- Cross shaft on which a 2 kg robot head nods. It takes the drive from one gear and passes it to two side plates of the head.
- Datum: middle of the head, z along the shaft; mm.
- Two flanged bearings, bore 12, inner ring 14.9 outside, outer faces at z = ±33.1. The shaft must go through both by hand and float no more than 0.3 endwise.
- Gear on the + side: bore 12 with a flat 4.6 from centre, from z = 35.5 to 50. Beyond it come a spring washer (0.5 when fitted) and a 2.5 washer, which must be held there.
- Side plates of 2 mm steel, inner faces at z = ±66, each with a slot 12 × 8. They must be clamped without play in angle.
- Torque up to 2.1 N m; 30 N sideways on the head.
- Indoor use, 2,000 a year.

The shaft is turned from free-cutting steel at 11.99 mm, which slides through 12 mm bearings. The smallest section is the 9 mm groove for the gear's clip. If all 2.1 N m passes there, the shear stress is 16 × 2,100/(π × 9³) = 15 MPa, so size follows from the bearings and not from strength.

Endwise, a 17.5 mm collar on the gear side and a circlip outside the other bearing hold the shaft, with about 0.2 mm of play. The collar would rub on the bearing's outer ring, so a 0.6 mm step of 14.9 mm touches the inner ring first. The collar's far face, at z = 35.5, is the gear's seat.

One flat, 4.6 mm from the centre, runs from the collar to the end, so the gear slides on from outside. At both ends two flats leave 7.98 mm for the plates' 8 mm slots. Their shoulders at ±66 stop the plates.

The ends stop at 67.8 mm, 0.2 mm short of the plates' outer faces. An M4 screw and washer in each end therefore clamp the plate and not the shaft.

The part in CadQuery (millimetres):

```python
"""Tilt shaft. It slides through both bearings by hand."""

import cadquery as cq

SHEET = 2
M4 = 4
BEARINGS = {"6900": (10, 22, 6, 13.8), "6802": (15, 24, 5, 17.9), "6805": (25, 37, 7, 28.8), "F6801": (12, 21, 5, 14.9)}  # bore, outside, width, inner ring
CHEEK_X = 66
TEETH_FROM = 4
TEETH_TO = 12
SHAFT_D = 12
SHAFT_FLAT = 4.6
SHAFT_HEAD = (17.5, 2)
GEAR_TOP = 12.5
TILT_COLLAR = TEETH_FROM + TEETH_TO - GEAR_TOP  # from YOKE_X to the gear's seat
WAVE_FITTED = 0.5
YOKE_X = 32
BEARING_FLANGE = (23, 1.1)
SLIP = 0.01


def turned(points):
    """A solid of revolution from (radius, height) corners."""
    return cq.Workplane("XZ").polyline(points).close().revolve(360, (0, 0, 0), (0, 1, 0))


EDGE_BREAK = 0.4


def flat_cut(flat, z0, z1, way=-1):
    """What a mill takes off to leave a flat, on the -X side or the other."""
    x = flat if way > 0 else -flat - 20
    return cq.Workplane("XY", origin=(x, -20, z0)).box(20, 40, z1 - z0, centered=False)


END_THREAD = 8
END_DRILL = 11


def shaft(profile):
    return turned([(0, profile[0][1]), *profile, (0, profile[-1][1])])


def groove(z, d, width):
    return turned([(d / 2, z), (d, z), (d, z + width), (d / 2, z + width)])


def tapped(z, d=M4, core=3.3, thread=END_THREAD, drill=END_DRILL):
    """A blind tapped hole, with the drill's point, upwards from z."""
    return turned([(0, 0), (d / 2, 0), (d / 2, thread), (core / 2, thread), (core / 2, drill), (0, drill + core * 0.3)]).translate((0, 0, z))


SHAFT_GROOVE = (9, 1.15)  # for DIN 6799 9 clips
SHAFT_R = (SHAFT_D - SLIP) / 2
WASHER_T = 2.5
CLIP_AT = GEAR_TOP + WAVE_FITTED + WASHER_T
TILT_END, TILT_KEY, KEY_PLAY = CHEEK_X + SHEET - 0.2, 4, 0.02
TILT_SEAT = YOKE_X + BEARING_FLANGE[1]
TILT_GROOVE = (11.5, 1.1)  # for a DIN 471 12 circlip
TILT_CLIP = -TILT_SEAT - TILT_GROOVE[1] - 0.1
TILT_RING_R = BEARINGS["F6801"][3] / 2
TILT_BEARING_END = [(SHAFT_R - EDGE_BREAK, -TILT_END), (SHAFT_R, EDGE_BREAK - TILT_END), (SHAFT_R, TILT_SEAT), (TILT_RING_R, TILT_SEAT), (TILT_RING_R, TILT_SEAT + 0.6),
                    (SHAFT_HEAD[0] / 2, TILT_SEAT + 0.6), (SHAFT_HEAD[0] / 2, YOKE_X + TILT_COLLAR)]
TILT_GEAR_END = [(SHAFT_R, YOKE_X + TILT_COLLAR), (SHAFT_R, TILT_END - EDGE_BREAK), (SHAFT_R - EDGE_BREAK, TILT_END)]
TILT_FLATS = [(SHAFT_FLAT, YOKE_X + TILT_COLLAR, TILT_END, -1)]  # height, from, to and side
TILT_FLATS += [(TILT_KEY - KEY_PLAY / 2, *span, s) for span in ((CHEEK_X, TILT_END), (-TILT_END, -CHEEK_X)) for s in (1, -1)]
TILT_STACK = TILT_COLLAR + SHEET  # with GEAR_TOP added, from YOKE_X to the gear's outer end

part = (
    shaft(TILT_BEARING_END + TILT_GEAR_END)
    .cut(groove(TILT_CLIP, *TILT_GROOVE))
    .cut(groove(YOKE_X + TILT_STACK + CLIP_AT, *SHAFT_GROOVE))
)
for flat in TILT_FLATS:
    part = part.cut(flat_cut(*flat))

end_hole = tapped(-TILT_END)
result = part.cut(end_hole).cut(end_hole.mirror("XY"))
```
